A toy submarine's thruster pod is tilted by hand and must stay in steps of 30 degrees. This piece sits on the pod's pivot, inside the hull. Distances run outboard from its inboard face.

- Pivot: 10 mm across with two flats 8.8 mm apart. It ends 2 mm inboard of the face; the flats end at a shoulder 5 mm outboard.
- A push-on clip, 16 mm across, presses on the inboard face.
- The hull's bearing, 13 mm across, ends 5.2 mm outboard. The piece keeps the pivot from being pulled out of it with 70 N.
- A spring clip with two opposite noses of 1.2 mm radius, 2.6 mm wide, stands from 0.1 to 2.7 mm. Free, the noses are 14 mm apart, and the piece is pushed in between them from inboard.
- It should click over at 30 to 60 mN m.
- Flooded hull; 200,000 a year, one shape for both sides.

Twelve notches give the 30 degree steps, and with an even number both noses always drop in together, so their pushes oppose each other. The wheel is 16 mm across. The notches are 0.6 mm deep with a radius of 2.6 mm, wider than the noses, so these ride out when a hand turns the pod. At their floor the wheel measures 14.8 mm, and noses that stand 14 mm apart when free stay pressed by 0.4 mm a side.

The bore copies the pivot's round and flats with little play, so the click isn't sloppy. The wheel is 5 mm thick and fills the place between shoulder and clip. Its outer end overlaps the bearing's face, which takes a pull on the pod.

That end is also a cone, down to 13.2 mm across. It enters between the free noses and spreads them as the wheel goes on. ABS is stiff enough, and the mould is fed at a flat face, so no gate scar lies under the noses.

The model, in CadQuery:

```python
"""Detent wheel."""

import math

import cadquery as cq

TRUNNION_END_R = 5
TRUNNION_FLAT = 4.4
WHEEL_R = 8
WHEEL_T = 5
CLICKS = 12
NOTCH_R = 2.6
NOTCH_DEPTH = 0.6
WHEEL_LEAD, WHEEL_LEAD_R = 2, 6.6  # a cone that spreads the detent's noses as the wheel goes on
SPREAD = WHEEL_T * math.tan(math.radians(0.5))  # draft of the notches and the bore, wider at the top

wheel = (
    cq.Workplane("XZ")
    .polyline([(0, 0), (WHEEL_R, 0), (WHEEL_R, WHEEL_T - WHEEL_LEAD), (WHEEL_LEAD_R, WHEEL_T), (0, WHEEL_T)])
    .close()
    .revolve(360, (0, 0), (0, 1))
)

notch = cq.Workplane(obj=cq.Solid.makeCone(NOTCH_R, NOTCH_R + SPREAD, WHEEL_T)).translate(
    (WHEEL_R - NOTCH_DEPTH + NOTCH_R, 0, 0)
)
for i in range(CLICKS):
    wheel = wheel.cut(notch.rotate((0, 0, 0), (0, 0, 1), i * 360 / CLICKS))

bore_r = TRUNNION_END_R + 0.1
bore_flat = TRUNNION_FLAT + 0.05
flats = (
    cq.Workplane("YZ")
    .polyline([(-bore_flat, 0), (bore_flat, 0), (bore_flat + SPREAD, WHEEL_T), (-bore_flat - SPREAD, WHEEL_T)])
    .close()
    .extrude(WHEEL_R, both=True)
)
bore = cq.Workplane(obj=cq.Solid.makeCone(bore_r, bore_r + SPREAD, WHEEL_T)).intersect(flats)

result = (
    wheel.cut(bore)
    .edges(
        cq.selectors.BoxSelector(
            (-WHEEL_LEAD_R + 0.5, -WHEEL_LEAD_R + 0.5, WHEEL_T - 0.1),
            (WHEEL_LEAD_R - 0.5, WHEEL_LEAD_R - 0.5, WHEEL_T + 0.1),
            boundingbox=True,
        )
    )
    .chamfer(0.3)
)
```
